Chassis of a 7.5 kg robotic mower, hosed down, lifted by its sides; 4,000 a year. Datum: ground under the drive axle; x rearward, z up, mm.

- Gearmotors, 36 diameter, on the axle (z 66). Flanges seat at y ±80: spigot 54.6, four screws at radius 36.
- Wheels: radius 66, outside y ±76.
- Blade unit, axis x −148: cup 60 diameter in a seal 80 × 8 from z 82.5; upper height stop against the collar's foot, z 80; four drum screws at radius 50, z 108.
- Battery 42 × 132 × 70: centre x −65, underside z 89.5; strap screws at x −95 (z 110) and −34 (z 98).
- Board: screws (−24, ±83), (31, ±83), z 153.
- Front pivot, 16 diameter, z 119: shoulder x −263; nut 24 across flats, 8 thick, front face x −245.5. Bending 13 Nm; roll stops ±5°. A rubber boot grips a ring of 40 diameter round the pivot and keeps water out.
- Key switch: 19 double-D, tail, z 122.
- Lid screws from below: (−221, ±84), (−160, ±54), (−80, ±94), (46.5, ±96).
- Skirt, under z 96: (−206, ±28), (−103, ±53).
- Vent: 8 hole.

So many seats in one part, in the wet, call for a moulding. I use 30% glass-filled polyamide with 3.5 mm walls, parted at the rim. Slides core the axle barrel from both ends, the key's niche and the neck.

The barrel ties both motor seats together across the machine. Its bore is 55 mm at each mouth and narrows by half a degree inward. Wheel arches of 76 mm radius, less their draft, leave at least 9 mm round the tyres.

The neck is a ring of 40 mm outside and 2.5 mm wall, with a ribbed tube inside for the pivot. At 13 Nm the ring sees about 5 MPa, and the tube alone would see about 20. Its end forms two dogs that limit the roll. The nut drops between two cheeks that keep it from turning.

The battery sits in a well below the main floor. The lid's screws rise through posts whose wells stay outside the dry room. At the top of each post the 3.9 mm hole does open into that room, so every lid screw needs a sealing ring under its head. A bar along each side, hollow from below, serves as a handle. An upstand above the rim meets the lid's seal.

The part in build123d (millimetres):

```python
"""Tub."""

import functools
import math
from build123d import *

DRAFT, PIN_DRAFT = 1.0, 0.5
SHELL, WALL, THIN = 3.5, 3.0, 2.5  # the tub's shell, its lesser walls and its thin ones
BOSS_D, PILOT_D, CLEAR_D, HEAD_ROOM_D = 8.0, 2.8, 3.9, 7.8  # for 3.5 tapping screws
SMALL_BOSS_D = 6.5
SMALL_PILOT_D = 2.3
SEAL_PRESS = 0.3
AXLE_Z = 66  # also the drive wheel's radius
BLADE_X = -148
NECK_Z, ROLL = 119, 5
TUB_NOSE = -250
TUB_PLAN = [(TUB_NOSE, 38, 100), (-238, 101, 9), (-215, 104, 7), (-201, 69, 8), (-117, 69, 8), (-80, 118, 9), (53, 118, 16), (60, 40, 200)]
TUB_FLOOR, TUB_RIM, TUB_TOP = 96, 161, 173
ARCH_R = 76
POST_STEP, POST_FOOT = (-241, 105, 86, 86, 12), 107  # the relief under each front corner: x, y, length, width, radius
BAR_FROM, BAR_TO, BAR_W, BAR_FOOT = (-222, 102.5), (-74, 117.5), 14, 141
KEEL_Y, BARREL_R = 72, 30.5
WELL_X, WELL_FLOOR = -91, 84  # battery well
KEEL_SIDE = [(WELL_X - 1.5, 170, 0), (WELL_X, WELL_FLOOR, 6), (-38, WELL_FLOOR, 3), (-25, 50, 0), (10, 50, 0), (14, 112, 25), (70, 150, 0), (70, 170, 0)]
SOCKET_R, SOCKET_BORE_R, SOCKET_BACK, SOCKET_FLOOR, SOCKET_END = 40, 27.5, 69, 71.8, 80
FLANGE_SCREW_R, FLANGE_BOSS_D = 36, 7
COLLAR_FOOT, COLLAR_SEAT = 80, 82.5  # the cutting unit's collar
LID_SCREWS = [(-221, 84, 172), (-160, 54, 178), (-80, 94, 193), (46.5, 96, 169)]  # x, y, top of the well
SKIRT_SCREWS = [(-206, 28), (-103, 53)]
VENT_X, VENT_Y, VENT_D = -226, 42, 8
RIB_Y = 28  # ribs behind the pack and under the main board
NICHE_X, NICHE_W, NICHE_FOOT, NICHE_TOP = 14, 36, 98, 137  # under the tail, for the safety key
LOCK_Z = 122
LOCK_D = 19
LOCK_FLATS = 17
LOCK_DEPTH = 30
NECK_R = 20
NECK_TUB_END = 263
NECK_PAD = 245.5
DOG_L, DOG_FROM, DOG_TO = 12, 262, 276
PIVOT_D = 16
PIVOT_NUT_AF, PIVOT_NUT_T = 24, 8  # thin nut ISO 8675, M16 x 1.5
CUP_R = 30
THREAD_PLAY = 0.3
CUP_SEAL_D = 80
DRUM_EAR_R = 50
DRUM_EAR_Z = 108
PACK_X = -65
PACK_L = 42
PACK_W = 132
STRAP_FEET = [(-95, 110), (-34, 98)]
MAIN_Z = 153
MAIN_SCREWS = [(-24, 83), (31, 83)]
LOCK = Location((NICHE_X + (LOCK_Z - NICHE_FOOT) * math.tan(math.radians(PIN_DRAFT)), 0, LOCK_Z), (0, 90 + PIN_DRAFT, 0))  # z out of the niche's face
SIDES = [Location((0, 0, AXLE_Z), (turn, 0, 0)) for turn in (90, -90)]  # z outward along the left and the right axle
NECK = Location((0, 0, NECK_Z), (0, -90, 0))  # z forward along the neck
CUT = Mode.SUBTRACT
KEEP = Mode.INTERSECT


def lean(height, angle=DRAFT):
    return height * math.tan(math.radians(angle))


def both(half):
    """The whole plan of a half plan."""
    return [(x, -y, r) for x, y, r in half] + half[::-1]


def oblong(x, y, length, width, r):
    return [(x + a * length / 2, y + b * width / 2, r) for a, b in ((-1, -1), (1, -1), (1, 1), (-1, 1))]


def bends(plan):
    """For each corner: its place, its radius, the ways in and out, the angle it turns by, and the bisector to the left."""
    spots = [Vector(x, y) for x, y, _ in plan]
    for k, (here, (_, _, r)) in enumerate(zip(spots, plan)):
        a, b = (here - spots[k - 1]).normalized(), (spots[(k + 1) % len(spots)] - here).normalized()
        yield here, r, a, b, math.atan2(a.cross(b).Z, a.dot(b)), Vector(-a.Y - b.Y, a.X + b.X).normalized()


def drawn_in(plan, inset):
    """The plan that lies inset inside this one."""
    hand, corners = math.copysign(1, sum(turn for *_, turn, _ in bends(plan))), []
    for here, r, _, _, turn, left in bends(plan):
        tip = here + left * (hand * inset / math.cos(turn / 2))
        corners.append((tip.X, tip.Y, max(r - inset * hand * math.copysign(1, turn), 0.5) if r else 0))
    return corners


def outline(plan, inset=0.0, z=0.0, plane=Plane.XY):
    """Sketch of a plan with rounded corners, drawn in by inset, at height z over the plane."""
    corners = []
    for here, r, a, b, turn, left in bends(drawn_in(plan, inset)):
        tip, run = here + Vector(0, 0, z), r * abs(math.tan(turn / 2))
        corners.append((tip - a * run, tip + left * math.copysign(r / math.cos(turn / 2) - r, turn), tip + b * run, r))
    edges = []
    for (start, middle, end, r), following in zip(corners, corners[1:] + corners[:1]):
        assert (following[0] - end).dot(following[1] - middle) > 0, f"corner radii overlap at {end}"
        edges += [Edge.make_three_point_arc(start, middle, end)] if r else []
        edges.append(Edge.make_line(end, following[0]))
    return plane.location * Face(Wire(edges))


def stack(sketches):
    """A body with straight flanks from sketch to sketch."""
    with BuildPart() as body:
        loft(sketches, ruled=True)
    return body.part


def drafted(plan, start, end, inset=0.0, angle=DRAFT, edge=0.0, plane=Plane.XY):
    """A plan extruded from start to end, narrowing by the draft; edge rounds its far rim."""
    way, far = math.copysign(1, end - start), inset + lean(abs(end - start), angle)
    rim = [(far + edge * (1 - math.cos(t)), end - way * edge * (1 - math.sin(t))) for t in (k * math.pi / 6 for k in range(4))] if edge else [(far, end)]
    return stack([outline(plan, i, z, plane) for i, z in [(inset, start), *rim]])


def turned(profile):
    """A profile of (radius, z) or (radius, z, corner radius) revolved about z."""
    with BuildPart() as body:
        revolve(outline([(*p, 0)[:3] for p in profile], plane=Plane.XZ), axis=Axis.Z)
    return body.part


def peg(d, start, end, angle=DRAFT):
    """A round boss or core pin of diameter d at start, narrowing toward end."""
    return turned([(0, start), (d / 2, start), (d / 2 - lean(abs(end - start), angle), end), (0, end)])


def across(plan, half, inset=0.0):
    """A side view in x and z, extruded to both sides."""
    with BuildPart() as body:
        extrude(outline(plan, inset, plane=Plane.XZ), amount=half, both=True)
    return body.part


def pairs(spots):
    """Each place on the left and on the right."""
    return [(x, s * y, *rest) for x, y, *rest in spots for s in (-1, 1)]


def sided(plan, side):
    return [(x, side * y, r) for x, y, r in plan]


def polar(r, degrees):
    return r * math.cos(math.radians(degrees)), r * math.sin(math.radians(degrees))


def well_wall(top, foot):
    """The solid post for a well that a screw is driven up through; it widens toward its foot."""
    return peg(HEAD_ROOM_D + 4.6, top, foot, -DRAFT)


def well_room(top, foot, plate=WALL, head=HEAD_ROOM_D, hole=CLEAR_D):
    return turned([(0, top + 0.5), (hole / 2, top + 0.5), (hole / 2, top - plate), (head / 2, top - plate), (head / 2 + lean(top - plate - foot), foot), (0, foot)])


def pilot(mouth, floor, d=PILOT_D):
    """The cored hole for a tapping screw, with its lead-in."""
    way = math.copysign(1, floor - mouth)
    return turned([(0, mouth), (d / 2 + 0.4, mouth), (d / 2, mouth + way * 0.5), (d / 2 - lean(abs(floor - mouth), PIN_DRAFT), floor), (0, floor)])


def key_niche(inset):
    """Open to the rear and below; with an inset, together with its wall."""
    plan = both([(NICHE_X, NICHE_W / 2, 3), (NICHE_X + 60, NICHE_W / 2 + lean(60), 0)])
    with BuildPart() as niche:
        add(drafted(plan, NICHE_FOOT, MAIN_Z, -inset, PIN_DRAFT))
        add(across([(0, AXLE_Z, 0), (90, AXLE_Z, 0), (90, NICHE_TOP + lean(90), 0), (0, NICHE_TOP, 0)], NICHE_W, -inset), mode=KEEP)
    return niche.part


def double_d(play, start, end):
    """The key switch's barrel, or its hole."""
    with BuildPart() as barrel:
        add(peg(LOCK_D + play, start, end, 0))
        Box(2 * LOCK_D, LOCK_FLATS + play, 4 * LOCK_DEPTH, mode=KEEP)
    return barrel.part


def tub_body(inset, top):
    """The tub's outer form; with an inset, the room in it."""
    with BuildPart() as keel:
        add(across(KEEL_SIDE, KEEL_Y + 5, inset))
        add(drafted(oblong(0, 0, 300, 2 * KEEL_Y, 0), MAIN_Z, 30, inset), mode=KEEP)
    with BuildPart() as below:
        for side in (-1, 1):  # wheel arches, which open toward the sides
            arch = [(-ARCH_R, 0, 0), (90, 0, 0), (90, AXLE_Z + ARCH_R, 0), (-ARCH_R, AXLE_Z + ARCH_R, ARCH_R - 1)]
            add(drafted(arch, side * 125, 0, -inset, plane=Plane.XZ))
        with Locations((-100, 0, TUB_FLOOR + inset)):
            Box(400, 300, TUB_FLOOR, align=(Align.CENTER, Align.CENTER, Align.MAX))
        for x, y, *size in pairs([POST_STEP]):
            add(drafted(oblong(x, y, *size), TUB_FLOOR - 5, POST_FOOT + inset, -inset))
        add(keel.part, mode=CUT)
    with BuildPart() as body:
        add(drafted(both(TUB_PLAN), top, 40, inset - lean(top - TUB_RIM)))
        add(below.part, mode=CUT)
        add(key_niche(inset), mode=CUT)
    return body.part


def motor_socket():
    """The end of the axle barrel: a grooved ring with four screw bosses."""
    with BuildPart() as pockets:
        add(turned([(BARREL_R - 0.2, SOCKET_END), (SOCKET_R - 2.2, SOCKET_END), (SOCKET_R - 2.4, SOCKET_FLOOR), (BARREL_R, SOCKET_FLOOR)]))
        with PolarLocations(FLANGE_SCREW_R, 4, 45):
            add(peg(FLANGE_BOSS_D, SOCKET_END, SOCKET_FLOOR, -DRAFT), mode=CUT)
    with BuildPart() as socket:
        add(turned([(0, 0), (BARREL_R, 0), (BARREL_R, SOCKET_BACK - 1.5), (SOCKET_R + 0.2, SOCKET_BACK), (SOCKET_R, SOCKET_END), (0, SOCKET_END)]))
        add(pockets.part, mode=CUT)
        with PolarLocations(FLANGE_SCREW_R, 4, 45):
            add(pilot(SOCKET_END, SOCKET_END - 10.3), mode=CUT)
    return socket.part


def barrel_bore():
    mouth = SOCKET_BORE_R
    return turned([(0, 0), (mouth - lean(SOCKET_END, PIN_DRAFT), 0), (mouth, SOCKET_END - 0.5), (mouth + 0.4, SOCKET_END), (0, SOCKET_END)])


def pivot_seat():
    return peg(PIVOT_D + 0.4, NECK_TUB_END, NECK_PAD - 1, PIN_DRAFT)


def neck_socket(wall, tube_d, tube_end, ring_end, turn):
    """A tube for the pivot inside a ring for the boot; the ring ends in two dogs that limit the roll."""
    way = math.copysign(1, tube_end - wall)
    tip, middle = ring_end + way * DOG_L, (DOG_FROM + DOG_TO) / 2
    slope = lean(abs(tip - wall), PIN_DRAFT)
    with BuildPart() as socket:
        add(turned([(NECK_R - THIN, wall), (NECK_R, wall), (NECK_R - slope, tip), (NECK_R - THIN + slope, tip)]))
        gap = [(0, 0, 0), (*polar(40, -45 - ROLL / 2), 0), (*polar(40, 45 + ROLL / 2), 0)]
        with PolarLocations(0, 2, turn):
            add(drafted(gap, tip + way, ring_end, -lean(abs(tip + way - middle))), mode=CUT)
        add(peg(tube_d, wall, tube_end))
        for angle in (45, 135):
            with Locations(Rot(0, 0, angle)):
                add(drafted(oblong(0, 0, 2 * NECK_R - THIN, 2, 0), wall, ring_end - way, angle=PIN_DRAFT))
    return socket.part


def bar_plan(side):
    (x0, y0), (x1, y1) = BAR_FROM, BAR_TO
    return sided([(x0, y0, 0), (x1, y1, 0), (x1, y1 - BAR_W, 0), (x0, y0 - BAR_W, 0)], side)


def well_foot(x):
    return POST_FOOT if x < -200 else AXLE_Z + ARCH_R - 1 if x > 0 else TUB_FLOOR


@functools.cache
def make_tub():
    floor = TUB_FLOOR + SHELL
    with BuildPart() as room:
        add(tub_body(SHELL, TUB_TOP + 1))
        for x, y in pairs(MAIN_SCREWS):
            with Locations((x, y)):
                add(peg(SMALL_BOSS_D, MAIN_Z, MAIN_Z - 20, -DRAFT), mode=CUT)
        for x, top in STRAP_FEET:
            with Locations((x, 0)):
                add(peg(BOSS_D - 0.5, top, AXLE_Z, -PIN_DRAFT), mode=CUT)
        for side in (-1, 1):
            add(drafted(oblong(PACK_X + PACK_L / 2 + 9.5, side * RIB_Y, 17, 1.5, 0), MAIN_Z, AXLE_Z - 10, angle=-PIN_DRAFT), mode=CUT)
            add(drafted(oblong(PACK_X, side * (PACK_W / 2 + 2.4), 1.8, 4, 0), floor - 1, WELL_FLOOR, angle=-PIN_DRAFT), mode=CUT)
            add(drafted(oblong(42, side * RIB_Y, 16, 1.8, 0), MAIN_Z, 110, angle=-PIN_DRAFT), mode=CUT)
        add(drafted(oblong(-NECK_PAD - 2, 0, 4 + 2 * lean(NECK_Z - 12 - floor, PIN_DRAFT), 28, 0), floor - 1, NECK_Z + 14, angle=PIN_DRAFT), mode=CUT)  # seat of the pivot's nut
        for side in (-1, 1):  # the nut drops between two cheeks, which hold it against turning, onto a rib
            add(drafted(oblong(PIVOT_NUT_T / 2 - NECK_PAD - 1, side * (PIVOT_NUT_AF + SHELL) / 2, PIVOT_NUT_T + 3, SHELL, 0), floor - 1, NECK_Z + 9, angle=PIN_DRAFT), mode=CUT)
        add(drafted(oblong(PIVOT_NUT_T / 2 - NECK_PAD - 1, 0, PIVOT_NUT_T + 2, THIN, 0), floor - 1, NECK_Z - PIVOT_NUT_AF / math.sqrt(3)), mode=CUT)
    with BuildPart() as tub:
        for side in (-1, 1):  # carrying bars, hollow from below
            add(drafted(bar_plan(side), TUB_RIM, BAR_FOOT))
            add(drafted(bar_plan(side), BAR_FOOT - 1, TUB_RIM - WALL, THIN), mode=CUT)
        add(tub_body(0, TUB_RIM))
        add(drafted(both(TUB_PLAN), TUB_RIM, TUB_TOP))  # the upstand that carries the seal
        with Locations(*SIDES):
            add(motor_socket())
        with Locations(NECK):
            add(neck_socket(-TUB_NOSE - 2, PIVOT_D + 6, NECK_TUB_END, DOG_FROM, 0))
        add(room.part, mode=CUT)
        with Locations(*SIDES):
            add(barrel_bore(), mode=CUT)
        with Locations(NECK):
            add(pivot_seat(), mode=CUT)
        with Locations(LOCK):
            add(double_d(0.2, 1, -SHELL - 1), mode=CUT)
        for x, y, top in pairs(LID_SCREWS):
            with Locations((x, y)):
                add(well_wall(top, well_foot(x) + 2))
                add(well_room(top, well_foot(x) - 1), mode=CUT)
        with Locations((BLADE_X, 0)):  # collar for the cup and its seal, bosses for the drum
            seat = CUP_SEAL_D / 2
            add(peg(CUP_SEAL_D + 2 * WALL + 0.6, floor - 1, COLLAR_FOOT))
            add(turned([(0, COLLAR_FOOT), (CUP_R + THREAD_PLAY, COLLAR_FOOT), (CUP_R + THREAD_PLAY, COLLAR_SEAT), (seat - SEAL_PRESS / 2 - 0.08, COLLAR_SEAT),
                        (seat - SEAL_PRESS / 2 + 0.07, floor - 0.8), (seat + 0.6, floor), (0, floor)]), mode=CUT)
            with PolarLocations(DRUM_EAR_R, 4, 45):
                add(peg(BOSS_D, DRUM_EAR_Z, floor - 1, -DRAFT))
                add(pilot(DRUM_EAR_Z, DRUM_EAR_Z - 8), mode=CUT)
        with Locations(*pairs(SKIRT_SCREWS)):
            add(peg(BOSS_D, floor - 1, TUB_FLOOR + 13))
            add(pilot(TUB_FLOOR, TUB_FLOOR + 11), mode=CUT)
        with Locations(*pairs(MAIN_SCREWS)):
            add(pilot(MAIN_Z, MAIN_Z - 8.7, SMALL_PILOT_D), mode=CUT)
        for x, top in STRAP_FEET:
            with Locations((x, 0)):
                add(pilot(top, WELL_FLOOR - 1 if x > PACK_X else floor), mode=CUT)
        with Locations((VENT_X, VENT_Y, TUB_FLOOR + SHELL / 2)):
            Cylinder(VENT_D / 2, SHELL, mode=CUT)
    return tub.part


result = make_tub()
```
